A gloved hand has to lock each folding arm of a spraying drone by turning a single part that draws two half cones into one stiff joint, and free them again by turning it back. Going outward from the pivot along the arm, the cones taper at 3° a side from 40.8 mm at 11.5 to 38.3 mm at 35, followed by a 37 mm collar, an O-ring 39 mm wide between 37 and 41, an outside thread M38 x 2 from 41 to 70, a 35 mm tube, and a bolt head on that tube at 89. Full thrust bends the joint with 75 N m, the cones will wear, a hose passes 25 mm from the axis, and 1,200 a year are needed.

Shut, the sleeve reaches from 13.5 to 66 mm. It grips 21 mm of cone and can still advance 2 mm as the cones wear. Opening takes 23 mm, or 11.5 turns: its front then stands at 36.5 mm, clear of the cones, and its tail meets the bolt head, which is the stop.

The inside thread is 12 mm long, and its 36 mm core passes over the tube. The rest of the bore is 38.3 mm, which clears the outside thread and squeezes the O-ring by 0.35 mm a side, so the ring brakes the sleeve against vibration.

Outside it is 46 mm, 2 mm short of the hose. Sixteen flutes 0.9 mm deep give a glove its hold and leave 1.4 mm of wall at the chamfered mouth. It is turned from 6061-T6 tube, with cone and thread in one chucking so that they share an axis; the flutes are milled.

CAD program (CadQuery, mm):

```python
"""Lock sleeve. Screws along the arm's outside thread and wedges the two half cones together."""

import math
import cadquery as cq

CONE_FROM = 11.5
CONE_D = 40.8
CONE_ANGLE = 3
LOCK_D = 38
LOCK_FROM = 41
TAKE_UP = 2  # how far the shut sleeve can still advance as the cones wear
SLEEVE_FROM, SLEEVE_NUT_FROM, SLEEVE_NUT_TO, SLEEVE_TO = CONE_FROM + TAKE_UP, LOCK_FROM + TAKE_UP, 55, 66
SLEEVE_GRIP_TO, SLEEVE_D, SLEEVE_NECK_D, SLEEVE_END_D, SLEEVE_BORE = 38, 46, 44, 43, 38.3
FLUTES, FLUTE_D, FLUTE_DEPTH = 16, 6, 0.9


def turned(profile):
    """A body of revolution from (diameter, place along the axis) corners."""
    return (
        cq.Workplane("XY")
        .polyline([(x, d / 2) for d, x in profile])
        .close()
        .revolve(360, (0, 0, 0), (1, 0, 0))
    )


def cone_d(x):
    return CONE_D - 2 * (x - CONE_FROM) * math.tan(math.radians(CONE_ANGLE))


SLEEVE_OUTSIDE = [(SLEEVE_D - 1, SLEEVE_FROM), (SLEEVE_D, SLEEVE_FROM + 0.5), (SLEEVE_D, SLEEVE_GRIP_TO), (SLEEVE_NECK_D, SLEEVE_GRIP_TO + 1.5), (SLEEVE_END_D, SLEEVE_TO)]
SLEEVE_CONE_TO = CONE_FROM + (CONE_D - SLEEVE_BORE) / 2 / math.tan(math.radians(CONE_ANGLE))
SLEEVE_INSIDE = [(SLEEVE_BORE, SLEEVE_TO), (SLEEVE_BORE, SLEEVE_NUT_TO), (LOCK_D, SLEEVE_NUT_TO), (LOCK_D, SLEEVE_NUT_FROM), (SLEEVE_BORE, SLEEVE_NUT_FROM),
                 (SLEEVE_BORE, SLEEVE_CONE_TO), (cone_d(SLEEVE_FROM + 0.5), SLEEVE_FROM + 0.5), (cone_d(SLEEVE_FROM) + 0.8, SLEEVE_FROM)]
FLUTE_R = SLEEVE_D / 2 - FLUTE_DEPTH + FLUTE_D / 2

blank = turned(SLEEVE_OUTSIDE + SLEEVE_INSIDE)
flutes = (
    cq.Workplane("YZ")
    .polarArray(FLUTE_R, 0, 360, FLUTES)
    .circle(FLUTE_D / 2)
    .extrude(SLEEVE_TO)
)

result = blank.cut(flutes)
```
